The left shoulder of a robot arm has a two-part cover, and this is its front half.

Measure from the shoulder's centre: x outward, y back, z up.
- Inside: a drive 62 across on the y axis, reaching forward to y −25.5; a second one on the z axis, from z −40 to −94; their bracket, out to 33.5 sideways and forward.
- Cable plugs stand out to x −39, toward the body. Cables of 6 mm come and go there and must stay free as the arm moves. One of them crosses inside this half, in front of the first drive, reaching forward to at least y −42, then passes under the lower screw post and runs down the outer side into the upper arm.
- Rear half: meets this one at y 0. It reaches in with two screw posts that end at x 0, y −18, z 38.6 and at x 36, y −20, z −16, for 2.9 mm thread-forming screws.
- The upper arm's cover starts at z −102 and twists against this one.
- Load: knocks only. 200 a year, with a visible painted surface. Form tools can't have side slides.

The half opens toward the rear, so a mould that pulls along y frees it without slides. I choose PC-ABS for knocks and paint, with a wall of 2.2.

The flanks lean in from the parting face by 2°. In front a round, flat cap closes the shell at y −46.5, well ahead of the drive, so that the cable can cross between them.

Two bosses run back from the front wall to meet the rear half's posts. They are cored at 2.3 for the thread-forming screws, which come from behind, so the front shows no heads.

On the body's side a window is cut from the parting face, 27 wide and about 60 high, where the plugs and cables are. Being open at the parting face, it can be shaped by steel on the core. The lower edge stops short of the seam at z −102, by 0.6 at the parting face and about 0.2 in front, so the upper arm can twist freely.

The part in CadQuery (millimetres):

```python
"""Left shoulder front."""

import math
import cadquery as cq

SEAM = 0.3  # half the gap between two covers
ARM_SEAM = -102
WALL = 2.2
DRAFT, FLANK_DRAFT = math.tan(math.radians(0.6)), math.tan(math.radians(2))
BOSS_D, PILOT_D = 6.2, 2.3  # for thread-forming screws
SHOULDER = (
    (-112, 40, -40, 40, 2), (-85, 41, -41, 40, 2.1), (-55, 43, -43, 40, 2.7), (-28, 47, -44.5, 40, 4), (0, 49, -44.5, 40, 5),
    (22, 44, -44.5, 40, 5), (36, 33, -43, 39, 4.5), (44, 21, -37, 33, 3.5), (48, 10, -22, 19, 2.6), (49.3, 2, -3, 3, 2),
)
SHOULDER_TIES = [(0, -18, 38.6), (36, -20, -16)]


def evened(rows, count=22):
    """Rows at even steps, on curves through the given ones that never overshoot them."""
    steps = [math.hypot(b[0] - a[0], max(abs(v - u) for u, v in zip(a[1:4], b[1:4]))) for a, b in zip(rows, rows[1:])]
    rates = [[(v - u) / h for u, v in zip(a, b)] for a, b, h in zip(rows, rows[1:], steps)]
    slopes = [rates[0], *([2 * p * q / (p + q) if p * q > 0 else 0 for p, q in zip(a, b)] for a, b in zip(rates, rates[1:])), rates[-1]]
    for i in range(count):
        s, k = i * sum(steps) / (count - 1), 0
        while k < len(steps) - 1 and s > steps[k]:
            s, k = s - steps[k], k + 1
        t, h = s / steps[k], steps[k]
        yield [(1 + 2 * t) * (1 - t) ** 2 * a + t * (1 - t) ** 2 * h * p + t * t * (3 - 2 * t) * b + t * t * (t - 1) * h * q
               for a, b, p, q in zip(rows[k], rows[k + 1], slopes[k], slopes[k + 1])]


def section(z, half, front, back, fullness, count=28):
    """Points round one row; the flanks lean in from the parting plane."""
    points = []
    for k in range(count):
        turn = 2 * math.pi * (k + 3.5) / count
        c, s = math.cos(turn), math.sin(turn)
        reach = (abs(c) ** fullness + abs(s) ** fullness) ** (-1 / fullness)
        u, v, deep = reach * c, reach * s, back if s > 0 else -front
        points.append(cq.Vector(u * (half - FLANK_DRAFT * deep * abs(v)), v * deep, z))
    return points


def skin(rows, inset=0.0):
    """The smooth solid lofted through rows, or the one that lies inset below its surface."""
    grid, wires = [section(*row) for row in evened(rows)], []
    for i, ring in enumerate(grid):
        below, above = grid[max(i - 1, 0)], grid[min(i + 1, len(grid) - 1)]
        points = [p - (ring[(k + 1) % len(ring)] - ring[k - 1]).cross(above[k] - below[k]).normalized() * inset for k, p in enumerate(ring)]
        if i in (0, len(grid) - 1):
            level = sum(p.z for p in points) / len(points)
            points = [cq.Vector(p.x, p.y, level) for p in points]
        edge = cq.Edge.makeSpline(points, periodic=True, parameters=list(range(len(points) + 1)))
        wires.append(cq.Wire.assembleEdges([edge]))
    return cq.Workplane(obj=cq.Solid.makeLoft(wires))


def round_cap(d, face, inset):
    """A tapered disc facing -y, its rim chamfered by 1."""
    r, y = d / 2 - inset, inset - face
    slant = math.hypot(1.5, 16 - inset)
    return (
        cq.Workplane("XY")
        .polyline([
            (0, 16 - face), (r + 1.5, 16 - face),
            (r + 1.5 / slant, y + (16 - inset) / slant), (r - 1, y), (0, y),
        ])
        .close()
        .revolve(360, (0, 0, 0), (0, 1, 0))
    )


def shoulder_body(inset=0.0):
    return skin(SHOULDER, inset).union(round_cap(83, 46.5, inset))


def drafted_pin(point, d, length, draft):
    """A round pin from a point toward -y, widening by the draft."""
    return cq.Solid.makeCone(d / 2, d / 2 + draft * length, length, cq.Vector(*point), cq.Vector(0, -1, 0))


def between_seams(low, high, depth=60):
    """The room in front of the parting plane, between two heights."""
    near, far = -2 * SEAM, -2 * SEAM + DRAFT * depth
    return (
        cq.Workplane("XZ", origin=(0, 0, (low + high) / 2))
        .rect(180 + 2 * near, high - low + 2 * near)
        .workplane(offset=depth)
        .rect(180 + 2 * far, high - low + 2 * far)
        .loft(ruled=True)
    )


def cable_window():
    """The cables enter on the side toward the body."""
    return (
        cq.Workplane("YZ", origin=(-90, 0, 0))
        .polyline([(-27, -15), (-27, -68), (0, -73), (12, -68), (12, -17), (0, -12)])
        .close()
        .extrude(56)
        .edges("|X").edges("<Y").fillet(10)
        .edges("|X").edges(">Y").fillet(6)
    )


part = shoulder_body().intersect(between_seams(ARM_SEAM, 60))

# Hollows the shell round the screw bosses
room = shoulder_body(WALL)
for tie in SHOULDER_TIES:
    room = room.cut(drafted_pin(tie, BOSS_D, 90, DRAFT))
part = part.cut(room)

# Cores out the bosses that thread-forming screws go into
for tie in SHOULDER_TIES:
    part = part.cut(drafted_pin(tie, PILOT_D, 23, -DRAFT))

result = part.cut(cable_window())
```
